This part closes the top of the fork in which a drone's front right arm folds, and guides the upper end of the pivot.

Datum: pivot axis at the fork's top face; x outboard, y toward the nose.
- The 6 mm pivot bolt slides 3.6 mm down when its 8.8 mm thumb button is pressed. The button must stop on this part.
- The fork has M2.5 threads at (-16.9, 9.3), (-16.9, -21.5) and (3.6, 20.3). Its outline reaches about 24 mm outboard, 25 mm forward and 27 mm aft.
- The hull's side stands at x = -20.6, and leans 3 degrees inboard toward the top.
- The arm's knuckle, 24 mm across, has 0.2 mm of end float. A 14 mm disc spring on it pushes upward.
- The open arm points 32.5 degrees toward the nose, and its float must be adjustable to nil. Folded 121 degrees back, it must turn freely.

A rotor lifts with 18 N at 245 mm. The arm's underside bears on a land that ends 8.5 mm behind the pivot. Rain; 10,000 a year.

The lifting arm tries to lever this plate off its fork, so the float adjuster belongs far out along the open arm. I put a tapped M3 hole for a set screw 17 mm out along the arm and 4 mm toward the folded side. The screw then carries 18 x 253.5/25.5, about 180 N. When the arm folds, the 12 mm radius of its knuckle leaves the screw, and the arm turns freely.

The plate is 3.5 mm thick, which gives that thread seven turns and the pivot a useful length of guide. It is die-cast in aluminium A380: the outline, bevelled edge and three 2.9 mm screw holes come from the tool. Aluminium shrinks as it cools and would seize on parallel cores, so these holes taper by 1 degree a side, from 2.9 mm at the top to 3.0 mm at the underside. Only the 6 mm pivot bore is reamed and the M3 thread cut, both in one jig. Paint follows, with both plugged, since a coat in the bore would jam the bolt.

The bevel would undercut two screw heads near the edge, so round seats stand there at full height. The inboard edge follows the hull's lean with 0.1 mm of gap. The flat top is the button's stop.

The part in CadQuery (millimetres):

```python
"""Front plate right. The origin lies on the pivot axis, 10 mm below the fork's top face."""

import math
import cadquery as cq

SEAM_Z = 149
FLANK_X, FLANK_LEAN = 49.9, 1.2  # the flank at the seam, and its draft


class Arm:
    def __init__(self, pivot, droop, sweep):
        self.pivot = pivot    # on the body, for the arm at +x
        self.droop = droop    # tilt of the hinge's axis
        self.sweep = sweep    # from straight out, away from the folded side


FRONT = Arm((68, -87.3, 56), 4.2, 32.5)
FORK_H = 10
FORK_PLATE = 3.5
BOLT_D = 6
CAP_SCREWS = (-9.3, 21.5)
STOP_SCREW = (14, -15.2)
PLAY_SCREW = (17, 4)
FORK_REACH = 24
FORK_SIDE = 27


def outline(points, inset=0, z=0):
    """A counterclockwise polygon with round corners (a third number is that corner's radius), drawn in by inset, at height z."""
    corners = [cq.Vector(p[0], p[1], z) for p in points]
    spans = []
    for k, b in enumerate(corners):
        u = (b - corners[k - 1]).normalized()
        v = (corners[(k + 1) % len(corners)] - b).normalized()
        bend = math.atan2(u.cross(v).z, u.dot(v))
        b = b + cq.Vector(-u.y - v.y, u.x + v.x, 0) * (inset / (1 + u.dot(v)))
        if len(points[k]) > 2:
            radius = max(points[k][2] - math.copysign(1, bend) * inset, 0.4)
            leg = radius * math.tan(abs(bend) / 2)
            middle = b + (v - u).normalized() * (radius * (1 / math.cos(bend / 2) - 1))
            spans.append((b - u * leg, middle, b + v * leg))
        else:
            spans.append((b,))
    edges = []
    for span, after in zip(spans, spans[1:] + spans[:1]):
        if len(span) > 1:
            edges.append(cq.Edge.makeThreePointArc(*span))
        edges.append(cq.Edge.makeLine(span[-1], after[0]))
    return cq.Wire.assembleEdges(edges)


def rod(d, at, length, draft=0):
    """A round boss or core pin; draft narrows it along its length."""
    return cq.Workplane(obj=cq.Solid.makeCone(d / 2, d / 2 - length * slope(draft), length, cq.Vector(*at), cq.Vector(0, 0, 1)))


def slope(degrees):
    return math.tan(math.radians(degrees))


def spun(point, degrees):
    c, s = math.cos(math.radians(degrees)), math.sin(math.radians(degrees))
    return (point[0] * c - point[1] * s, point[0] * s + point[1] * c) + tuple(point[2:])


def flank(z):
    """Half the hull's width at that height."""
    return FLANK_X - (SEAM_Z - z) * slope(FLANK_LEAN)


def flank_in_hinge(arm):
    """The hull's flank as a bracket sees it: z points outboard, x toward the folded side."""
    z = arm.pivot[2] + (arm.pivot[0] - FLANK_X) * slope(arm.droop)
    hinge = cq.Location(cq.Vector(*arm.pivot), cq.Vector(0, 1, 0), arm.droop)
    at = (hinge.inverse * cq.Location(cq.Vector(flank(z), arm.pivot[1], z))).toTuple()[0]
    lean = math.radians(arm.droop - FLANK_LEAN)
    return cq.Plane(origin=at, xDir=(0, 1, 0), normal=(math.cos(lean), 0, math.sin(lean)))


def fork_back(arm):
    """How far behind the pivot the bracket meets the flank, at its top."""
    face = flank_in_hinge(arm)
    return face.origin.x - (FORK_H - face.origin.z) * face.zDir.z / face.zDir.x


def fork_plan(arm):
    return [(-30, -12.5), (-12, -12.5, 8), spun((FORK_REACH, -15.5, 2.5), -arm.sweep), spun((FORK_REACH, 12, 7), -arm.sweep), (-11, FORK_SIDE, 3), (-30, FORK_SIDE)]


def behind_flank(arm, gap=0.0):
    return cq.Workplane(flank_in_hinge(arm)).workplane(offset=gap).rect(120, 120).extrude(-40 - gap)


def plate_screws(arm):
    """Two at the flank, and one in the wall that stops the open arm."""
    return [*((fork_back(arm) + 3.7, across) for across in CAP_SCREWS), spun(STOP_SCREW, -arm.sweep)]


def hinge_plate_casting(arm):
    levels = [(FORK_H, 0.3), (FORK_H + 1.5, 0.4), (FORK_H + FORK_PLATE, 2)]
    plate = cq.Workplane(obj=cq.Solid.makeLoft([outline(fork_plan(arm), inset, z) for z, inset in levels], True))
    # seats for the screws at its edge
    for d, (x, y) in zip((5.5, 5.8), plate_screws(arm)[::2]):
        plate = plate.union(rod(d, (x, y, FORK_H), FORK_PLATE, 3))
    plate = plate.cut(behind_flank(arm, 0.1))
    # drafted cores: 3.0 at the underside, 2.9 at the top
    for x, y in plate_screws(arm):
        plate = plate.cut(rod(3.05, (x, y, FORK_H - 1), 6, 1))
    return plate


def make_front_plate_left():
    """The casting with the pivot's bore, and the hole of the set screw that takes up the open arm's end float."""
    top = cq.Workplane("XY", origin=(0, 0, FORK_H + FORK_PLATE))
    return (
        hinge_plate_casting(FRONT)
        .copyWorkplane(top)
        .pushPoints([(0, 0)])
        .hole(BOLT_D)
        .copyWorkplane(top)
        .pushPoints([spun(PLAY_SCREW, -FRONT.sweep)])
        .hole(3)
    )


result = make_front_plate_left().mirror("XZ")
```
